This board closes the top of an indoor sideboard cabinet and shows in the room; its finished outline is 900 × 322 mm, including a 0.5 mm decor strip on the front and both ends. Measured from the front edge and the width's centreline, its underside meets four 15 mm uprights centred at ±142.5 and ±442.5 mm, each with 6 mm dowels entering 11 mm at 40 and 274 mm and connector bolts (11 mm of thread, for 5 mm holes) at 72 and 242 mm; a 3 mm back, 881 mm wide, enters 6 mm at 313 to 316 mm, and two wall brackets at ±292.5 mm have 4 mm screws entering 11 mm at 274.5 and 296.5 mm. It carries 200 N anywhere, and a bracket may be pulled backwards with 200 N acting 18 mm below the underside; 20,000 are needed a year.

The longest free span is 285 mm between uprights. A 15 mm MDF board with a printed decor sags about 0.4 mm there under 200 N at mid-span, taking 2,500 N/mm², so nothing thicker is needed. The thickness also suits the fittings: dowel and bolt holes 12 mm deep leave 3 mm of board, and the upper face stays whole.

The panel is sawn to 899 × 321.5 mm so that the strips bring it to size. All holes and the groove are machined from the underside, in one set-up on the router.

The groove for the back is 3.6 mm wide and 6 mm deep. It stops 6.7 mm short of each sawn end, so no notch shows from the side. The bracket's pull makes 3.6 N·m, or about 110 N on its front screw. That screw gets a 2.8 mm pilot, 11.5 mm deep.

The part in CadQuery (millimetres):

```python
"""Top, drawn upside down: its underside is on z = 0 and faces +Z."""

import cadquery as cq

WIDTH = 900
DEPTH = 340
T = 15
STANDOFF = 3  # shut door to carcass
CASE_D = DEPTH - T - STANDOFF
SIDE_X = WIDTH / 2 - T  # inner face of a side
DIVIDER_X = WIDTH / 6 - T  # inner face of a divider: the middle door covers both dividers
UPRIGHT_X = [-SIDE_X - T / 2, -DIVIDER_X - T / 2, DIVIDER_X + T / 2, SIDE_X + T / 2]
BAYS = [(-SIDE_X, -DIVIDER_X - T), (-DIVIDER_X, DIVIDER_X), (DIVIDER_X + T, SIDE_X)]
BORE_DEPTH = 12  # leaves 3 mm of board
BACK_T, BACK_RECESS = 3, 6
GROOVE_W = 3.6
GROOVE_DEPTH = 6
BACK_Y = CASE_D - BACK_RECESS - BACK_T  # its front face
GROOVE_Y = BACK_Y + BACK_T / 2
GROOVE_L = 2 * (SIDE_X + GROOVE_DEPTH)
DOWEL_Y, JOINT_Y = [40, 274], [72, 242]  # a dowel 32 from each cam or screw
DOWEL_D = 6
BOLT_PILOT = 5
PILOT_D = 2.8
PILOT_DEPTH = 11.5
DOWEL_HOLES = [(x, y) for x in UPRIGHT_X for y in DOWEL_Y]
JOINT_HOLES = [(x, y) for x in UPRIGHT_X for y in JOINT_Y]
BAND_T = 0.5
TOP_CUT = (WIDTH - 2 * BAND_T, CASE_D - BAND_T)
BRACKET_HOLES = [(0, -16), (0, -38)]  # from its rear face
BRACKETS = [(sum(bay) / 2, BACK_Y - 0.5) for bay in BAYS[::2]]  # just clear of the back
BRACKET_PILOTS = [(x + u, y + v) for x, y in BRACKETS for u, v in BRACKET_HOLES]


def sawn(cut):
    """A panel as it leaves the saw, set back by the band on its front or hinge edge."""
    # bored face on z = 0, front or hinge edge on y = 0
    return (
        cq.Workplane("XY")
        .box(*cut, T, centered=(True, False, False))
        .translate((0, BAND_T, -T))
    )


result = (
    sawn(TOP_CUT)
    .pushPoints([(0, GROOVE_Y)])
    .slot2D(GROOVE_L + GROOVE_W, GROOVE_W)
    .cutBlind(-GROOVE_DEPTH)
    .pushPoints(DOWEL_HOLES)
    .hole(DOWEL_D, BORE_DEPTH)
    .pushPoints(JOINT_HOLES)
    .hole(BOLT_PILOT, BORE_DEPTH)
    .pushPoints(BRACKET_PILOTS)
    .hole(PILOT_D, PILOT_DEPTH)
)
```
